Behind a round 4.5 mm window in a ceramic fuse body, a red face shows that the fuse is intact. When the fuse blows, a spring leg lifts it 5 mm and it must leave the window altogether. Heights count from the window's centre. The channel is 6.6 mm wide and 3.5 mm deep, with its floor at −2.4 mm and a fibre gasket across its top at 21.75 mm, which is to stop the rise. The leg is 5 mm wide and 0.12 mm thick, with its front 2.4 mm behind the channel's front wall. It has two 1.6 mm holes, at 11.6 and 15.1 mm when set, and its lower end stands at 9.6 mm. It passes up through a 1.2 mm slot in the gasket, and is live at 690 V. The lift is at most 0.6 N. The body gets hot, and nothing in it may feed a flame. 200,000 are needed a year.

Heat and flame call for a flame-retardant, glass-filled PBT, injection-moulded in red.

The length follows from the travel. Standing on the floor, the slide must end 5 mm below the gasket, so it is 19.15 mm long. Its own top is then the stop, and its lower edge ends 0.35 mm above the window. At 5.8 mm wide it covers the window even when it has moved 0.4 mm to one side. It is 2 mm thick, too thick to follow the leg through the slot, and leaves 0.4 mm free in front.

Two 1.4 mm studs on the back pass through the leg's holes and are heat-staked to heads 2.2 mm wide and 0.5 mm high, which clear the channel's rear wall. The plain bar has an even wall and 1° of draft, and its wider side is the back. It also keeps plastic in front of the live leg.

The part in build123d (millimetres):

```python
"""Indicator slide. The red face in the window; it lies on its face, with height along y from the window's centre, and two studs are heat-staked over the spring's leg."""

from math import cos, radians, sin
from build123d import *

BODY_H = 43.5
WINDOW_D = 4.5
PLATE_T = 1.5
GASKET_T = 0.8
FLAG_T = 0.12
LEAF_L = 11.5
LEAF_R = 100
LEAF_ANGLE = 4
STROKE = 5  # the slide clears the window by 0.35
SLIDE_W, SLIDE_T, SLIDE_DRAFT, SLIDE_LAP = 5.8, 2, 1, 0.15
STUD_D = 1.4
STUD_HEAD_D = 2.2
STUD_HEAD_H = 0.5
STUDS = [-9.5, -13]  # from FLAG_Z, the underside of the spring's top strip when set
BODY_TOP = BODY_H / 2  # this and the next heights count from the middle
PLATE_Z = BODY_TOP + GASKET_T
PLATE_TOP = PLATE_Z + PLATE_T
LEAF_STRAIGHT = LEAF_L - LEAF_R * radians(LEAF_ANGLE)
FLAG_Z = PLATE_TOP + LEAF_R * (1 - cos(radians(LEAF_ANGLE))) + LEAF_STRAIGHT * sin(radians(LEAF_ANGLE))
CHANNEL_FLOOR = -WINDOW_D / 2 - SLIDE_LAP
SLIDE_TOP = BODY_TOP - STROKE
staked = True

with BuildPart() as slide:
    with BuildSketch():
        with Locations((0, CHANNEL_FLOOR)):
            Rectangle(SLIDE_W, SLIDE_TOP - CHANNEL_FLOOR, align=(Align.CENTER, Align.MIN))
    extrude(amount=-SLIDE_T, taper=SLIDE_DRAFT)
    upright = (Align.CENTER, Align.CENTER, Align.MIN)
    with Locations(*[(0, FLAG_Z + z) for z in STUDS]):
        Cylinder(STUD_D / 2, FLAG_T, align=upright)
        with Locations((0, 0, FLAG_T)):
            across = STUD_HEAD_D if staked else STUD_D
            Cylinder(across / 2, STUD_HEAD_H * (STUD_HEAD_D / across) ** 2, align=upright)

result = slide.part
```
